The forearm of our robot arm is turned by one spur gear pair, and this is its small gear. Zero is the motor-side face of the large wheel.

The large wheel has module 1.5, 80 teeth and a 20 mm face, is case-hardened, and lies 75 mm away between centres. A planetary gearbox drives the pinion through a plain shaft, 14.05 across, from 0 to 20. That gearbox can't take the teeth's side force alone. A drawn-cup needle bearing, 20 bore and 12 wide, therefore sits in the gear housing from 22 to 34, and it has no inner ring.

Torque is 36 N m, with peaks of 75, in both directions. Play shows at the tool, but the teeth won't be ground after hardening. The room is filled with grease. Quantity: 10 a year.

A centre distance of 75 with an 80-tooth wheel of module 1.5 leaves 20 teeth. The peak of 75 N m at a 15 mm radius is a tooth force of 5 kN, or 167 N for each mm² of width times module. That is much for soft steel, so I use 16MnCr5, hobbed and case-hardened.

The needles run straight on the part. A journal of 19.99 mm therefore follows the teeth and ends at 34, flush with the bearing. It is hardened with the teeth and then ground. As it lies below the 26.25 mm root circle, the hob can run out over it.

The bore is 14 right through, for a press fit with 0.05 mm of interference. Like the journal, it is ground after hardening: if the quench left it 0.03 wider, the fit would slip at about 79 N m (friction 0.12), hardly above the peak. Under the teeth 6 mm of steel remain, and 3 in the journal.

Each tooth is thinned by 0.07 mm, as the teeth grow a little in hardening. That is the price of not grinding them.

CAD program (CadQuery, mm):

```python
"""Axis 4 pinion. Its ground journal runs in a needle bearing in the gear housing, which keeps the mesh and shares the teeth's force with the gearbox."""

import math
import cadquery as cq

LEAD_IN = 0.5
BEARING_FIT = 0.01  # off the journal, which runs straight on the needles
AXIS_4_BACKLASH = 0.07  # off each gear's teeth as hobbed; they grow in the quench and are not ground
GEAR_4_X = 208
REAR_BEARING_X = 232
PRELOAD_RING_T = 2
NEEDLE_BEARING = (20, 26, 12)
NEEDLE_X = REAR_BEARING_X - PRELOAD_RING_T
MODULE, TEETH, WIDTH, BORE = 1.5, 20, 20, 14


def polar(r, angle):
    return r * math.cos(math.radians(angle)), r * math.sin(math.radians(angle))


def bore(d, length, lead=LEAD_IN):
    """A bore with a lead-in at both ends, from z = 0 up."""
    r = d / 2
    return (
        cq.Workplane("XZ")
        .polyline([(0, 0), (r + lead, 0), (r, lead), (r, length - lead), (r + lead, length), (0, length)])
        .close()
        .revolve(360, (0, 0), (0, 1))
    )


def gear_outline(m, teeth, backlash):
    """Involute teeth of 20 degrees, one on +x."""
    pitch_r = m * teeth / 2
    base, tip, root = pitch_r * math.cos(math.radians(20)), pitch_r + m, pitch_r - 1.25 * m

    def involute(r):
        return math.sqrt(max(r * r / base / base - 1, 0)) - math.acos(min(base / r, 1))

    def half(r):
        return math.degrees((math.pi * m / 2 - backlash) / 2 / pitch_r + involute(pitch_r) - involute(r))

    foot, step = root + 0.3 * m, 360 / teeth
    fillet_angle = half(foot) + math.degrees(0.22 * m / root)
    wire = cq.Workplane("XY").moveTo(*polar(root, -fillet_angle))
    for k in range(teeth):
        mid = k * step
        wire = (
            wire.lineTo(*polar(foot, mid - half(foot)))
            .threePointArc(polar(pitch_r, mid - half(pitch_r)), polar(tip, mid - half(tip)))
            .lineTo(*polar(tip, mid + half(tip)))
            .threePointArc(polar(pitch_r, mid + half(pitch_r)), polar(foot, mid + half(foot)))
            .lineTo(*polar(root, mid + fillet_angle))
        )
        if k < teeth - 1:
            wire = wire.lineTo(*polar(root, mid + step - fillet_angle))
    return wire.close()


PINION_JOURNAL = NEEDLE_BEARING[0] - BEARING_FIT

length = NEEDLE_X + NEEDLE_BEARING[2] - GEAR_4_X
journal = cq.Workplane("XY").circle(PINION_JOURNAL / 2).extrude(length).faces(">Z").edges().chamfer(LEAD_IN)

result = gear_outline(MODULE, TEETH, AXIS_4_BACKLASH).extrude(WIDTH).union(journal).cut(bore(BORE, length))
```
